Two cameras on a robot's head must look at the same spot. Each hangs in its own pod from a steel tongue, by the part wanted here; 240 a year.

Datum: pod axis; z forward, x sideways, tongue at -x.
- The tongue is 14 mm thick. Its rear face is at z = -7, and it ends at x = -34. Two M4 threads in that face are at x = -39, y = ±11.5.
- The camera's lead leaves the tongue by an 8 mm hole at x = -50, which must stay open.
- The camera is 50 mm wide and weighs 0.3 kg. Its side at x = -25 has M3 threads at z = 10 and z = 48.
- Each camera needs at least half a degree of adjustment up and down.

It is dry inside, but the robot shakes as it drives.

An angle of 3 mm aluminium sheet, 40 mm wide, joins the two faces with one bend. Its foot lies on the tongue's rear face and its long leg runs forward along the camera's side. With a load of 3 N, bending hardly matters; the thickness keeps the camera steady as the robot shakes.

Aiming is done with the holes. The rear camera hole is 3.4 mm and acts as the pivot. The front one is 4 mm, so the M3 screw there can move 0.5 mm each way. Over the 38 mm between them that gives about ±0.75 degrees.

The foot stops at x = -45, 1 mm short of the lead's hole. The bend's inside radius is 4.5 mm and ends 1.5 mm before the tongue's tip.

The sled is laser-cut, bent, drilled for the tongue's screws and tumbled.

The part in FreeCAD (millimetres):

```python
"""Camera sled."""

import FreeCAD as App
import Part
from FreeCAD import Vector

CLEAR = {3: 3.4, 4: 4.5, 5: 5.5, 6: 6.6, 8: 9, 10: 11, 12: 13}

TONGUE_T = 14
SLED_W = 40
SLED_T = 3
CAMERA = (50, 58, 84)
SLED_X, SLED_Z, SLED_SCREW_X, SLED_SCREWS_Y = -(CAMERA[0] + SLED_T) / 2, -(TONGUE_T + SLED_T) / 2, -39, (-11.5, 11.5)  # about the pod's axis, the tongue at -x
SLED_PATH, CAMERA_SCREWS_Z, AIMING_HOLE = [(SLED_X, 56), (SLED_X, SLED_Z), (SLED_SCREW_X - 6, SLED_Z)], (10, 48), 4


def bent_section(path, t):
    """Section of a sheet whose middle follows the path, with one square bend; the inside radius is 1.5 thicknesses."""
    start, corner, end = [Vector(x, 0, z) for x, z in path]
    a = (start - corner).normalize()
    b = (end - corner).normalize()
    diagonal = (a + b).normalize()
    middle = 1.5 * t + t / 2
    center = corner + (a + b) * middle

    sides = []
    for s in (-t / 2, t / 2):
        r = middle + s
        sides.append((start - b * s, center - b * r, center - diagonal * r, center - a * r, end - a * s))
    (p1, p2, p3, p4, p5), (q1, q2, q3, q4, q5) = sides

    outline = [
        Part.LineSegment(p1, p2),
        Part.Arc(p2, p3, p4),
        Part.LineSegment(p4, p5),
        Part.LineSegment(p5, q5),
        Part.LineSegment(q5, q4),
        Part.Arc(q4, q3, q2),
        Part.LineSegment(q2, q1),
        Part.LineSegment(q1, p1),
    ]
    return Part.Face(Part.Wire([e.toShape() for e in outline]))


section = bent_section(SLED_PATH, SLED_T)
section.translate(Vector(0, -SLED_W / 2, 0))
sled = section.extrude(Vector(0, SLED_W, 0))

holes = [
    Part.makeCylinder(CLEAR[4] / 2, SLED_T, Vector(SLED_SCREW_X, y, SLED_Z - SLED_T / 2), Vector(0, 0, 1))
    for y in SLED_SCREWS_Y
]
for z, hole in zip(CAMERA_SCREWS_Z, (CLEAR[3], AIMING_HOLE)):
    holes.append(Part.makeCylinder(hole / 2, SLED_T, Vector(-CAMERA[0] / 2, 0, z), Vector(-1, 0, 0)))

result = sled.cut(holes)
Part.show(result)
```
